When a flash point test ends or the power fails, a weak spring swings this lid level over an open cup of burning or hot oil.

- Cup rim: 63.5 mm bore, 68 mm outside, up to 400 °C.
- The lid hangs 1.5 mm above the rim and must not touch it.
- It is carried at its edge by a stainless strip 10 mm wide and 3 mm thick, whose top is 9 mm above the rim. The strip's end is hollowed to a 37.5 mm radius about the cup's axis, and the joint is welded.
- Opening moves the lid's centre 75 mm sideways; it must then be clear of the rim.
- Closing force at the lid's centre is only 0.4 to 0.7 N, so mass counts.
- Yearly need: 120.

Half a newton has to move this lid, so it is a hollow cap. The top is 1.5 mm thick, and a skirt 68 mm outside with a 1.5 mm wall hangs from it. That leaves 9,700 mm³, about 77 g. The same outline left solid would weigh 234 g.

The skirt matches the cup's outside and ends 1.5 mm over the rim, leaving a narrow gap for air. Above it the edge steps out to 75 mm and is 3 mm high, the same as the strip, so the weld joins two edges of equal height and the tops are flush. When open, the lid's edge lies 37 mm from the cup's axis, 3 mm outside the rim.

At 120 a year turning needs no tool, where pressing would. The steel is 304, because the sulphur in free-cutting 303 makes welds crack. A 0.3 mm chamfer breaks the top edge.

The model, in CadQuery:

```python
"""Lid. z = 0 is the lower end of its skirt, 1.5 mm above the cup's rim; CUP_LOW, RIM and LID_ARM_Z are heights above the bench."""

import cadquery as cq

CUP_LOW = 62
CUP_DEPTH = 33.5
CUP_FLOOR = 3
CUP_H = CUP_FLOOR + CUP_DEPTH
RIM = CUP_LOW + CUP_H
LID_D, LID_SKIRT, LID_WALL, LID_GAP = 75, 68, 1.5, 1.5
LID_ARM_T = 3
LID_ARM_Z = 104.5
LID_H = LID_ARM_Z + LID_ARM_T - RIM - LID_GAP

result = (
    cq.Workplane("XY")
    .circle(LID_SKIRT / 2)
    .extrude(LID_H - LID_ARM_T)
    .faces(">Z")
    .workplane()
    .circle(LID_D / 2)
    .extrude(LID_ARM_T)
    .faces(">Z")
    .edges()
    .chamfer(0.3)
    .faces("<Z")
    .workplane()
    .hole(LID_SKIRT - 2 * LID_WALL, LID_H - LID_WALL)
)
```
